Four rubber balls isolate a drone's camera from vibration. Your bracket carries them under the nose. Origin: camera's pan axis at the belly's underside; x forward, z up, mm.

- **Belly:** M3 screw points at (−64, ±22, 0).
- **Nose wall:** upright face at x = 2.3, M3 points at y = ±39, z = 27, screwed from the front.
- **Balls:** at x = ±56, y = ±54. Each neck, 11 across, is buttoned through a plate 2.5 thick with its underside at z = −23; the button above is 14.4 across.
- **Keep free:** the hanging plate, 46 × 45, up to z = −11.8, with a connector 18 × 8 up to −6.8, both on the pan axis and swinging a few millimetres; the plate's four arms, up to −7.8 near its corners and sloping down to the balls' lower ends; a cable leaves the belly at x = −42.

Load: 0.93 kg, felt as 20 N at full lift. Wet, −20 to 50 °C. 20,000 a year.

The load is small but spread wide, so the bracket is an open frame with arms, moulded in PA6-GF30. A sheet-metal one would need many bends at odd angles.

- The frame is a flat rim 3.5 mm thick between z = −7.5 and −4. Its open middle leaves room for the connector and cable.
- Two bosses reach up to the belly at the rear. In front, two upright stays reach the nose wall close to the pan axis, where the load hangs, so only the stays themselves, the rim's front end and the front arms reach forward beyond the screws.
- Four arms, 4.4 mm wide and 6 mm deep, slope down and outward to the balls. Depth counts more than width against the vertical load.
- Each arm ends in an eye 17 mm across with an 11.1 mm hole, 2.5 mm thick as the ball needs. Above the eye, the arm ends 0.6 mm short of the button.

The mould parts along the sloping arms. Slides form the stays, and their screw holes are drilled. The stays' screw tabs run 12 mm along the slides' pull and would drag without draft, so they taper by 0.5° on all four sides, 0.1 mm at the tip. The screws draw up the small gap that this leaves at the nose wall.

The model, in build123d:

```python
"""Gimbal bracket. It is built with x and y from the pan axis and z from the ground: the belly's underside is at z = 244.
NOSE_X, PAN_X and BRACKET_SCREWS count x from the aircraft's middle."""

import math
from build123d import *

DRAFT = 1.0
UP = (0, 0, 1)
DOWN = (0, 0, -1)
FORE = (1, 0, 0)
SIDES = (1, -1)
CUT = Mode.SUBTRACT
BELLY_Z = 244
NOSE_X = 132
BRACKET_SCREWS = [(66, 22 * s) for s in SIDES]
STAY_SCREWS = [(39 * s, 271) for s in SIDES]
PAN_X = 130
DAMPERS, DAMPER_Z, DAMPER_H, EYE_T, DAMPER_NECK = [(56 * a, 54 * s) for a in SIDES for s in SIDES], 202, 19, 2.5, 11
DAMPER_BUTTON = 14.4
DAMPER_EYE = 17
BRACKET_Z, BRACKET_T, STAY_Y = 236.5, 3.5, 33


def lean(length, draft=DRAFT):
    return abs(length) * math.tan(math.radians(draft))


def span(x0, x1, y0, y1, radius=0):
    return [(x0, y0, radius), (x1, y0, radius), (x1, y1, radius), (x0, y1, radius)]


def both_sides(half):
    return [*half, *[(x, -y, r) for x, y, r in reversed(half)]]


def level(points, z):
    return [(p[0], p[1], z) for p in points]


def outline(corners, inset=0.0):
    """Sketch of a polygon of (x, y, corner radius), moved inward by inset."""
    if sum(a[0] * b[1] - a[1] * b[0] for a, b in zip(corners, corners[1:] + corners[:1])) < 0:
        corners = corners[::-1]
    points, bends = [Vector(c[0], c[1]) for c in corners], []
    for k, p in enumerate(points):
        a, b = (p - points[k - 1]).normalized(), (points[(k + 1) % len(points)] - p).normalized()
        turn = math.atan2(a.cross(b).Z, a.dot(b))
        p += Vector(-a.Y - b.Y, a.X + b.X) * (inset / (1 + a.dot(b)))
        r = corners[k][2] and max(corners[k][2] - inset * math.copysign(1, turn), 0.2)
        reach = r * math.tan(abs(turn) / 2)
        bends.append((p - a * reach, p + (b - a).normalized() * (r / math.cos(turn / 2) - r), p + b * reach, r))
    edges = []
    for before, (start, middle, end, r) in zip(bends[-1:] + bends, bends):
        edges += [Edge.make_line(before[2], start), *([Edge.make_three_point_arc(start, middle, end)] if r else [])]
    return Face(Wire(edges))


def pads(outlines, z0, z1, draft=DRAFT, plane=Plane.XY, mode=Mode.ADD, inset=0.0):
    """Extrusions that narrow by their draft from z0 to z1."""
    ends = ((z0, inset), (z1, inset + lean(z1 - z0, draft)))
    add([Solid.make_loft([(plane.offset(z) * outline(corners, i)).outer_wire() for z, i in ends], True) for corners in outlines], mode=mode)


def pad(corners, z0, z1, draft=DRAFT, plane=Plane.XY, mode=Mode.ADD, inset=0.0):
    pads([corners], z0, z1, draft, plane, mode, inset)


def pegs(points, d, length, way=UP, draft=DRAFT, mode=Mode.ADD):
    """Round bosses, d across at their points, that narrow by their draft along way."""
    planes = [Plane(tuple(p), z_dir=way) for p in points]
    add([Solid.make_cone(d / 2, d / 2 - lean(length, draft), length, p) if draft else Solid.make_cylinder(d / 2, length, p) for p in planes], mode=mode)


def holes(points, d, depth, way=DOWN, draft=0):
    pegs(points, d, depth, way, draft, CUT)


def beam(a, b, width, depth):
    """A drafted bar whose underside runs from a to b."""
    a, b = Vector(a), Vector(b)
    along = Vector(b.X - a.X, b.Y - a.Y).normalized()
    across, slim = Vector(-along.Y, along.X), lean(depth, 2)
    loft([Face(Wire.make_polygon([p - across * width / 2, p + across * width / 2, p + across * (width / 2 - slim) + along * s * slim + Vector(0, 0, depth),
                                  p - across * (width / 2 - slim) + along * s * slim + Vector(0, 0, depth)])) for p, s in ((a, 1), (b, -1))], ruled=True)


def bracket_arms():
    """Start and end of the underside of each sloping arm."""
    top = DAMPER_Z + DAMPER_H
    return [((math.copysign(33, x), math.copysign(STAY_Y, y), BRACKET_Z), (x - math.copysign(5.7, x), y - math.copysign(5.2, y), top)) for x, y in DAMPERS]


STAY_FACE = NOSE_X + 0.35 - PAN_X
BRACKET_RIM = both_sides([(-70, 26, 5), (-36, STAY_Y + 4, 8), (35.5, STAY_Y + 4, 4)])


def between_stays():
    with BuildPart() as room:
        pad(span(-5, 40, 1.65 - STAY_Y, STAY_Y - 1.65), BRACKET_Z + BRACKET_T, 300, -0.6)
    return room.part


def bracket_moulding():
    top, eye = BRACKET_Z + BRACKET_T, DAMPER_Z + DAMPER_H
    feet = [(x - PAN_X, y) for x, y in BRACKET_SCREWS]
    stay = [(STAY_FACE + 9, top - 1, 0), (34, top - 1, 0), (34, top + 1, 0), (STAY_FACE + 3, 270, 0), (STAY_FACE, 270, 0), (STAY_FACE, 265, 0), (STAY_FACE + 9, 257, 0)]
    with BuildPart() as bracket:
        pad(BRACKET_RIM, BRACKET_Z, top, 2)
        pad(both_sides([(-58, 21, 3), (-35, STAY_Y - 3, 4), (29.5, STAY_Y - 3, 2)]), top, BRACKET_Z, 2, mode=CUT)
        for a, b in bracket_arms():
            beam(a, b, 4.4, 6)
        pegs(level(DAMPERS, eye), DAMPER_EYE, EYE_T, draft=2)
        holes(level(DAMPERS, eye + EYE_T), DAMPER_BUTTON + 0.4, 8, UP, -2)
        holes(level(DAMPERS, eye + EYE_T), DAMPER_NECK + 0.1, EYE_T, draft=DRAFT)
        pegs(level(feet, top), 8, BELLY_Z - top)
        holes(level(feet, BELLY_Z), 3.6, 8, draft=DRAFT)
        for s, (y, z) in zip(SIDES, STAY_SCREWS):
            pad(stay, -s * (STAY_Y - 1.7), -s * (STAY_Y + 1.5), DRAFT, Plane.XZ)
            pad(span(STAY_FACE, STAY_FACE + 3, z - 5, z + 4.5), -s * (STAY_Y - 1.7), -y - 4.5 * s, 0.5, Plane.XZ)
        add(between_stays(), mode=CUT)
    return bracket.part


with BuildPart() as bracket:
    add(bracket_moulding())
    holes([(STAY_FACE, y, z) for y, z in STAY_SCREWS], 3.4, 3, FORE)

result = bracket.part
```
